The strap round an exoskeleton's shank cover closes with hook and loop, and therapists have nothing to grip when they open it. Design a pull for its free end.

The strap is 65 mm high and 1.5 thick, and laps over itself on the cover's flat rear face. Take the cover's side edge nearest the strap's free end as datum: that end stops 14 mm short of it, and the layer below carries on round the corner. The pull attaches to the strap's outer face.

A hand pulls with perhaps 50 N, many times a day. On the left leg the pull passes near the right one, so it must be soft. Each machine has two straps, so 40 pulls a year.

Fingers need something that stands clear of the cover. I use a flat piece of 2 mm fabric, 46 mm long: 16 sewn on the strap, 14 to reach the cover's edge and 16 beyond it to hold.

It is 55 mm high on a 65 mm strap, which leaves 5 mm of strap showing above and below and keeps the stitching off its edges. The pull is then spread over most of the strap's height, so the hook and loop peels evenly.

Fabric bends if the other leg brushes it. The corners are rounded to 4 mm so that they don't catch or fray first. The blank is cut from sheet and needs no other work before sewing.

CAD program (CadQuery, mm):

```python
"""Strap tab, centred on the origin, X along the strap. The cover's side edge lies at x = -7; the tab is sewn on from x = 7 to 23."""

import cadquery as cq

STRAP_TAB = (46, 55, 16)
STRAP_T = 2

result = cq.Workplane("XY").box(*STRAP_TAB[:2], STRAP_T).edges("|Z").fillet(4)
```
